Design the piece that carries a motor's magnet ring on its shaft, in a robot's leg joint.

Datum: the rear end of a spacer on the shaft, against which this piece stops. Plus is rearward.

- Shaft: steel, with a straight knurl 16.07 mm across, from −0.5 to +6.2 mm.
- Magnet ring: steel-backed, bore 51 mm, outside 61.8 mm, to lie from −15 to +4 mm.
- Encoder disc: bore 19 mm, outside 34 mm, front face at +5 mm, centred on the shaft's axis.
- A fixed bearing boss, 32 mm across, reaches back to −6.5 mm inside the magnet ring.
- Free space: from −19 to +8.5 mm, within 63 mm diameter.
- Motor torque 4.5 N m at peak, reversing; about 2,300 rpm.
- The motor may run 60 K above room temperature.
- Keep inertia low.
- 700 a year are needed.

Since the magnet ring brings its own steel back, the hub need not conduct flux, and 6061 aluminium keeps it to about 35 g. It is turned from bar.

The boss inside the magnet ring decides the form: a cup, open to the front. Its 48 mm bore clears the boss by 8 mm all round, and its wall is about 1.5 mm. The 5 mm web sits behind the boss and stops on the spacer.

The outside is 50.94 mm, for a bonded magnet ring. Peak torque shears that bond by only 4,500 / 25.5 / 3,000 = 0.06 MPa. A 54 mm rim, 1 mm thick, stops the ring at +4 mm.

The 16 mm bore is pressed over the knurl with 0.07 mm of interference. At 60 K of heating, aluminium outgrows steel by 0.01 mm here, so the grip stays.

A boss 18.94 mm across and 1.2 mm high centres the encoder disc on the rear face.

The part in CadQuery (millimetres):

```python
"""Large rotor hub. The spacer's rear end, the brief's datum, lies at z = -56.5; rearward is -z."""

import cadquery as cq

BOND = 0.06
LIP = 5.5
width = 10  # crossed roller bearing
gears, bulkhead = 20, 2
stack, winding, rotor = 15, 5, 51  # the 85 frame, stacked to order
shaft, magnet = 17, (19, 34)

race_end = LIP + width
gears_end = race_end + gears
floor = gears_end + bulkhead
stack_start = floor + 1 + winding
stack_end = stack_start + stack
hub_end = stack_end + 3
HUB_WEB = 5
HUB_STEP = 0.5


def turned(points):
    """A turned piece, from its section (diameter, height)."""
    return (
        cq.Workplane("XZ")
        .polyline([(d / 2, z) for d, z in points])
        .close()
        .revolve(360, (0, 0), (0, 1))
    )


front, seat, cup, web, bore = stack_start - 2, rotor - BOND, rotor - 3, hub_end - HUB_WEB, shaft - 2 * HUB_STEP

result = turned([
    (cup, -front),
    (seat - 0.6, -front),
    (seat, -front - 0.3),
    (seat, 1 - hub_end),
    (rotor + 3, 1 - hub_end),
    (rotor + 3, -hub_end),
    (magnet[0] - BOND, -hub_end),
    (magnet[0] - BOND, -hub_end - 1.2),
    (bore, -hub_end - 1.2),
    (bore, -web - 0.3),
    (bore + 0.6, -web),
    (cup, -web),
])
```
